A moving carriage carries a valve island, a relay board and a safety relay in a row. They need a cover against drips and knocking hands. This part is its front, roof and back; two flat sheet sides, 1.9 mm thick, close it left and right, with outer faces 184.7 mm apart.

Datum: y = 0 at the carriage's beam line, positive to the rear; z = 0 at the carriage plate's top.

- Devices: y −63 to 183, up to z 160.
- Cables enter through a side opening, y 321 to 393 and z 145 to 207, which must lie inside the cover.
- Two groups of cables leave at the front below z 45, across 136 mm.
- The cover lifts off upward with the cables in place.
- It rides along at up to 1.05 m/s. 300 a year.

The cover must be light and lift off over cables, so I make it one bent strip of 1.52 mm DC01, open below. Its width is 184.7 − 2 x 1.9 = 180.9 mm, and the sides are welded to its edges.

The strip rises at y −170, runs level at z 250 and comes down at y 400. That takes in the side opening, with 5 mm to spare at the back and at least 16 mm under the roof. Four bends join five flats, all about the same direction, so one press brake set-up makes them. Sloping flats replace the square corners at the front and back of the roof.

The front has a mouth 136 wide, cut from the lower edge up to z 45. Because it is open below, the cover passes over these cables without unplugging them. Its upper corners have a radius of 6.

The back runs straight down at y 400 to z 9, so that the cover also lifts straight up over the cables from the side opening. They come in as far back as y 393. A lower back flat that sloped inward to y 335 would reach 58 mm beneath them and catch them.

I ask the designer of the sides to let the one without the opening follow that line: its lower edge grows by 65 mm, from y 335 to y 400. The other side is open below these cables and keeps its shape.

The model, in build123d:

```python
"""Valve hood."""

import math
from collections import namedtuple
from build123d import *

SHEET = 1.52
TRAY_T = 1.9
LEFT = (-1, 0, 0)
CHAIN_WALL = 1.6
Links = namedtuple("Links", "notch bar pivot")
OPEN_LINKS, LAPPED_LINKS = Links(13, 24, CHAIN_WALL), Links(1.5, 32, 0.5)
Chain = namedtuple("Chain", "radius width fixed moving ends links sag", defaults=[OPEN_LINKS, 0])
CROSS_X = 146
CROSS_W = 50.8
FRAME_X = CROSS_X + CROSS_W / 2
TRAY_X = -361
BOX_X = (TRAY_X + TRAY_T, -FRAME_X - 3)
BOX_OUTLINE = [(-170, 9), (-170, 228), (-145, 250), (336, 250), (400, 222), (400, 9)]  # the back is straight, to lift off past the cables
Lane = namedtuple("Lane", "x loop chain")
MAIN_LANE = Lane(-246, -1035, Chain(100, 60, 215, 355, ("lug", "eyes"), LAPPED_LINKS))
RUNNER_LANE = Lane(-318, -830, Chain(90, 60, 200, 360, ("lug", "lug"), LAPPED_LINKS, 20))
MOUTH_X, MOUTH_TOP, MOUTH_R = (RUNNER_LANE.x - 31, MAIN_LANE.x + 33), 45, 6  # where the cables leave the valve box


def front(y):
    """Sketches in x and z, and extrudes toward the viewer."""
    return Plane.XZ.offset(-y)


def outline(points):
    """A sketch through corners (u, v) or (u, v, radius)."""
    with BuildSketch(mode=Mode.PRIVATE) as sketch:
        with BuildLine():
            Polyline(*[p[:2] for p in points], close=True)
        make_face()
        for u, v, radius in [p for p in points if len(p) == 3 and p[2]]:
            fillet(sketch.vertices().sort_by_distance((u, v, 0))[0], radius)
    return sketch.sketch


def rectangle(u0, u1, v0, v1, radius=0):
    return [(u0, v0, radius), (u1, v0, radius), (u1, v1, radius), (u0, v1, radius)]


def slab(plane, points, thickness, mode=Mode.ADD):
    extrude(plane * outline(points), amount=thickness, dir=plane.z_dir, mode=mode)


def fold(plane, start, end, angle, t, radius=None):
    """Bends sheet along the edge from start to end (the metal lies on its left), upward if the angle is positive.
    Gives the flange's plane: its origin at the edge's end, x back along the edge, y away from the bend."""
    a, b, radius = plane.from_local_coords(start), plane.from_local_coords(end), radius or t
    along = (a - b).normalized()
    axis = Axis(b + plane.z_dir * (t + radius if angle > 0 else -radius), along if angle > 0 else -along)
    revolve(Face(Wire.make_polygon([a, b, b + plane.z_dir * t, a + plane.z_dir * t])), axis, abs(angle))
    swing = Axis((0, 0, 0), axis.direction)
    return Plane(axis.position + (b - axis.position).rotate(swing, abs(angle)), along, plane.z_dir.rotate(swing, abs(angle)))


def flange(plane, start, end, angle, t, length, radius=None):
    """A plain flange as wide as its bend."""
    leg = fold(plane, start, end, angle, t, radius)
    slab(leg, rectangle(0, math.dist(start, end), 0, length), t)
    return leg


def strip(origin, across, path, width, t, radius=None):
    """Sheet of one width, bent along a path of corners. Its thickness lies toward across x the way of the path."""
    radius, across = radius or t, Vector(across)
    ways = [Vector(b) - Vector(a) for a, b in zip(path, path[1:])]
    turns = [math.degrees(math.atan2(a.cross(b).dot(across), a.dot(b))) for a, b in zip(ways, ways[1:])]
    setback = [0, *[(radius + t * (turn > 0)) * math.tan(math.radians(abs(turn) / 2)) for turn in turns], 0]
    flats = [way.length - a - b for way, a, b in zip(ways, setback, setback[1:])]
    plane = Plane(Vector(origin) + Vector(path[0]), across, across.cross(ways[0]))
    slab(plane, rectangle(0, width, 0, flats[0]), t)
    for turn, before, length in zip(turns, flats, flats[1:]):
        plane = flange(plane, (width, before), (0, before), turn, t, length, radius)


x0, x1 = BOX_X[0] + TRAY_T, BOX_X[1] - TRAY_T
with BuildPart() as hood:
    strip((x1, 0, 0), LEFT, [(0, y, z) for y, z in BOX_OUTLINE], x1 - x0, SHEET)
    slab(front(BOX_OUTLINE[0][0] + 5), rectangle(*MOUTH_X, -10, MOUTH_TOP, MOUTH_R), 10, Mode.SUBTRACT)

result = hood.part
```
